We want the front half of a small barrel-shaped camera housing. Origin: middle of the barrel; x along it, z up, the lens looks to −y; in mm.

- **Rear half:** 31 in diameter, 57 long, meets yours at y = 0. Its 1.7 mm screws enter yours by 4 at (±22.8, ±10.5).
- **Image board:** 39 × 19, front face at y = −1, screw holes at x = ±15. Lens 12 in diameter on the axis, lamp 3 at (12.5, −7.3), microphone 4 at (16.5, 6), with its sound hole at (18.5, 7).
- **End discs:** rims of 13.2 radius, 1.2 thick, starting at x = ±26.2, trapped between the halves.
- **Neck:** a 5.4 stem from below with a 4 × 3.6 key (3.6 along y), z = −17.5 to −15. It must be gripped without play.
- **Trim:** sits in a recess round the lens, its floor 14.9 in radius about the barrel's axis, with 1.6 pegs at (−11, 0) and (11, 2). From the front the trim is a disc of 14.5 radius with a band 19 wide up over the top and a lobe of 3.8 radius round the lamp, cut off flat at z = −12; the inner corners are rounded by 4 at the band and 2 at the lobe.

It gets knocked in falls and aimed by hand. 3,000 a year.

Everything inside is reached from the open back, so the shell is a half barrel moulded in ABS and drawn along the lens axis.

The outside is 15.5 mm in radius with a 1.8 mm wall. Under the trim's recess 1.2 mm remains. Bosses of 4 mm at the four corners run into the wall and take the closing screws in 1.4 mm pilots, 5.5 mm deep. Two more bosses end at y = −1, so the board rests on them and sets the lens position.

The stem's seat is bored 5.32 mm for a 5.4 mm stem, and the key's pocket is 0.08 mm tight across the seam. Closing the screws pinches both, which removes play at the neck.

A groove near each end traps half a disc's rim, so the discs need no fastening. The edge of the end face lies at 14 mm in radius, which leaves 1.0 mm of wall between the groove's outer corner and the bevel at the barrel's end. At 13 mm only 0.5 mm would be left, too little for a lip that takes the knocks. The rear half needs the same edge, for its own lip and to meet this one without a step, so its designer is asked to take it out from 13 to 14 mm. The lens opening is 13 mm, which leaves 0.5 mm all round for focusing by turning the lens.

The part in CadQuery (millimetres):

```python
"""Front shell."""

import math
import cadquery as cq

PILOT_17 = 1.35
LEAST_DRAFT = 0.6
STEM_D = 5.4
STEM_SQUARE = 4
STEM_FLATS = 3.6
STEM_PINCH = 0.08  # the shells' screws draw seat and key so much under the stem's sizes
CAM_R, CAM_L, CAM_WALL, SEAM_X = 15.5, 57, 1.8, 20.5
NECK_D, NECK_Z, KEY_Z, KEY_L = 9.3, -20.3, -17.5, 2.5
DISC_R = 12.2
DISC_RIM_R = 13.2
DISC_RIM_X = 26.2
DISC_T = 1.2
SHELL_SCREW_X = 22.8
SHELL_SCREW_Z = 10.5
BEZEL_R = 14.5
BEZEL_IN = 14.9
BEZEL_OUT = 16
BEZEL_BAND = 19
BEZEL_BOTTOM = -12
BEZEL_PEGS = [(-11, 0), (11, 2)]
LED_AT, LED_D, LOBE_R, MIC_AT, MIC_D = (12.5, -7.3), 3, 3.8, (18.5, 7), 1.3
LENS_D = 12
MODULE_T = 1
MODULE_SCREW_X = 15


def rods(d, start, end, places=((0, 0),), plane="XZ", taper=0):
    """Round bosses or holes from one level of a plane to another."""
    return (
        cq.Workplane(plane)
        .workplane(offset=start)
        .pushPoints(list(places))
        .circle(d / 2)
        .extrude(end - start, taper=taper)
    )


SHELL_SCREWS = [(sx * SHELL_SCREW_X, sz * SHELL_SCREW_Z) for sx in (-1, 1) for sz in (-1, 1)]
MODULE_SCREWS = [(x, 0) for x in (-MODULE_SCREW_X, MODULE_SCREW_X)]


def about_barrel(points):
    """Revolves an outline of (x, radius), mirrored to both ends, about X."""
    whole = points + [(-x, r) for x, r in points[::-1]]
    return cq.Workplane("XY").polyline(whole).close().revolve(360, (0, 0, 0), (1, 0, 0))


def bezel_prism(grow, depth):
    """The bezel's outline from the front, as (x, z), extruded forward from the seam."""
    body = (
        cq.Workplane("XZ")
        .circle(BEZEL_R + grow)
        .extrude(depth)
        .union(
            cq.Workplane("XZ")
            .center(0, (BEZEL_OUT + 2) / 2)
            .rect(BEZEL_BAND + 2 * grow, BEZEL_OUT + 2)
            .extrude(depth)
        )
        .union(rods(2 * (LOBE_R + grow), 0, depth, [LED_AT]))
    )
    for (x, z), blend in (
        ((-BEZEL_BAND / 2, 11), 4),
        ((BEZEL_BAND / 2, 11), 4),
        ((BEZEL_R, LED_AT[1] + LOBE_R), 2),
        ((LED_AT[0] - LOBE_R / 2, LED_AT[1] - LOBE_R), 2),
    ):
        corner = cq.selectors.NearestToPointSelector((x, -depth / 2, z))
        body = body.edges("|Y").edges(corner).fillet(blend - grow)
    below = (
        cq.Workplane("XZ")
        .center(0, BEZEL_BOTTOM - grow - BEZEL_R / 2)
        .rect(4 * BEZEL_R, BEZEL_R)
        .extrude(depth)
    )
    return body.cut(below)


end, inner = CAM_L / 2, CAM_R - CAM_WALL

# the end face's edge lies far enough out to leave 1 mm of wall round the disc's groove
barrel = (
    about_barrel([
        (SEAM_X - 0.3, CAM_R), (SEAM_X, CAM_R - 0.3), (SEAM_X + 0.3, CAM_R),
        (end - 2, CAM_R - 0.2), (end, DISC_R + 1.8), (end + 0.1, 0),
    ])
    .edges("%CIRCLE")
    .filter(lambda e: abs(abs(e.Center().x) - (end - 2)) < 0.01)
    .fillet(2.5)
)
neck = (
    cq.Workplane("XZ")
    .polyline([(0, NECK_Z - 0.1), (NECK_D / 2, NECK_Z), (NECK_D / 2 + 0.1, -inner), (0, -inner)])
    .close()
    .revolve(360, (0, 0, 0), (0, 1, 0))
)

# the room inside, with a groove at each end for the rim of a disc
rib = DISC_RIM_X - 0.1
room = about_barrel([
    (rib - 1.4, inner), (rib - 1.2, DISC_R + 0.1), (rib - 0.05, DISC_R + 0.1), (rib + 0.05, DISC_RIM_R + 0.25),
    (rib + DISC_T + 0.15, DISC_RIM_R + 0.25), (rib + DISC_T + 0.25, DISC_R + 0.1), (end + 1, DISC_R + 0.1), (end + 1, 0),
])
screw_bosses = (
    cq.Workplane("XZ")
    .pushPoints([(x, z + math.copysign(3, z)) for x, z in SHELL_SCREWS])
    .slot2D(6 + 4, 4, 90)
    .extrude(CAM_R, taper=-LEAST_DRAFT)
)
room = room.cut(screw_bosses).cut(rods(4, MODULE_T, CAM_R, MODULE_SCREWS, taper=-LEAST_DRAFT))

# seat and square key of the stem
seat = rods(STEM_D - STEM_PINCH, NECK_Z - 1, KEY_Z, plane="XY")
key = (
    cq.Workplane("XY", origin=(0, 0, KEY_Z))
    .rect(STEM_SQUARE + 0.06, STEM_FLATS - STEM_PINCH)
    .extrude(KEY_L)
)
passage = rods(STEM_D - STEM_PINCH, KEY_Z + KEY_L - 0.05, -inner + 1, plane="XY")

front_half = cq.Workplane("XZ").rect(2 * CAM_L, 2 * CAM_L).extrude(2 * CAM_R)
shell = barrel.union(neck).cut(room).cut(seat).cut(key).cut(passage).intersect(front_half)

bezel_seat = bezel_prism(0.1, CAM_R + 1).cut(rods(2 * BEZEL_IN, -CAM_L, CAM_L, plane="YZ"))

result = (
    shell
    .cut(bezel_seat)
    .cut(rods(LENS_D + 1, 8, CAM_R))
    .cut(rods(LED_D + 0.2, 8, CAM_R, [LED_AT]))
    .cut(rods(MIC_D, 8, CAM_R, [MIC_AT]))
    .cut(rods(1.9, 12, CAM_R, BEZEL_PEGS))
    .cut(rods(PILOT_17 + 0.05, 0, 5.5, SHELL_SCREWS, taper=LEAST_DRAFT))
    .cut(rods(PILOT_17 + 0.05, MODULE_T, 7, MODULE_SCREWS, taper=LEAST_DRAFT))
)
```
